An air-cooled engine with its pump, 65 kg together, sits on a plate in the nose of our drilling carrier. Two bearers, one each side, hold that plate up: 24 a year.

Take the rear edge of the rear cross beam as zero. The beams are 40 mm wide, from 0 to 40 and from 230 to 270 mm, with level tops. The plate reaches from 145 to 375 mm, so it overhangs the front beam. Its underside has to be 60 mm above the beams. The bearers' centre lines are 140 mm from the machine's middle, and the plate's edges 148 mm.

The engine's feet are at 185 and 315 mm. Allow 3 g for rough ground: 960 N a bearer, possibly all at one foot. The joints are welded and the frame is painted afterwards.

The 60 mm between beams and plate is a stock height of tube, so no packing is needed: 40 x 60 x 3 mm, set upright, in S235. Sawn to 375 mm, it starts at the rear beam's edge and ends with the plate, crossing both beams fully.

With 960 N at the rear foot, between the beams, the moment is 960 x 165 x 65 / 230 = 45 N m. At the front foot, 65 mm beyond the middle of the front beam, it is 62 N m. On a modulus of about 8,800 mm³ that is 7 MPa at most, so mild steel will do.

The plate covers the inner 28 mm of the bearer's 40 mm width. That leaves a 12 mm ledge outside it for the weld. Both ends are square and there are no holes, so left and right are the same.

CAD program (build123d, mm):

```python
"""Engine bearer.

z runs forward from the rear edge of the rear cross beam, y is up, and x = y = 0 is the tube's axis.
HOOP_X, CROSS_BEAM_X and BEARER_X count forward from midway between the machine's axles.
"""

import math
from collections import namedtuple
from build123d import *

Z = Vector(0, 0, 1)
Sawn = namedtuple("Sawn", "section length start end holes", defaults=((0, 0), (0, 0), ()))


def sin(degrees):
    return math.sin(math.radians(degrees))


def cos(degrees):
    return math.cos(math.radians(degrees))


def box_tube(w, h, wall):
    return {"type": "box", "w": w, "h": h, "wall": wall, "r": wall + 1}


RAIL = 40
POST = 60
HOOP_X = 615
CROSS_BEAM_X = (-385, 385, HOOP_X)
BRACE_TUBE = box_tube(RAIL, POST, 3)
BEARER_X = (CROSS_BEAM_X[1] - RAIL / 2, 740)


def at(origin, z=Z, x=None):
    """The place whose own z, and x, point these ways."""
    return Plane(origin, x_dir=x, z_dir=z).location


def rod(start, end, d, mode=Mode.ADD):
    run = Vector(end) - Vector(start)
    with Locations(at(start, run)):
        Cylinder(d / 2, run.length, align=(Align.CENTER, Align.CENTER, Align.MIN), mode=mode)


def tap_drill(d, pitch):
    """The stock drill for a thread."""
    return round(d - pitch, 1) if d - pitch <= 13 else math.ceil(2 * (d - pitch)) / 2


def drill(holes):
    for hole in holes:
        start, way = Vector(hole.at), Vector(hole.along)
        rod(start, start + way * hole.depth, hole.d, Mode.SUBTRACT)
        if hole.blind:
            core = tap_drill(hole.d, hole.pitch) if hole.pitch else hole.d
            floor = start + way * (hole.depth + 3 * hole.pitch)
            rod(start, floor, core, Mode.SUBTRACT)
            add(Solid.make_cone(core / 2, 0, 0.3 * core, Plane(floor, z_dir=way)), mode=Mode.SUBTRACT)


def section_of(stock):
    with BuildSketch() as section:
        if stock["type"] in ("round", "tube"):
            Circle(stock["d"] / 2)
            if "wall" in stock:
                Circle(stock["d"] / 2 - stock["wall"], mode=Mode.SUBTRACT)
        elif stock["type"] == "rect":
            Rectangle(stock["w"], stock["h"])
        else:
            RectangleRounded(stock["w"], stock["h"], stock["r"])
            RectangleRounded(stock["w"] - 2 * stock["wall"], stock["h"] - 2 * stock["wall"], stock["r"] - stock["wall"], mode=Mode.SUBTRACT)
    return section.sketch


ENGINE_BEARER = Sawn(BRACE_TUBE, BEARER_X[1] - BEARER_X[0])
cut = ENGINE_BEARER
flat = None

spare = 100
with BuildPart() as piece:
    extrude(Pos(0, 0, -spare) * section_of(cut.section), amount=cut.length + 2 * spare)
    for z, (mitre, bevel), keep in ((0, cut.start, Keep.TOP), (cut.length, cut.end, Keep.BOTTOM)):
        split(bisect_by=Plane((0, 0, z), z_dir=(-sin(mitre) / cos(mitre), -sin(bevel) / cos(bevel), 1)), keep=keep)
    drill(cut.holes)
    if flat:
        split(bisect_by=Plane.YZ.offset(flat), keep=Keep.BOTTOM)

result = piece.part
```
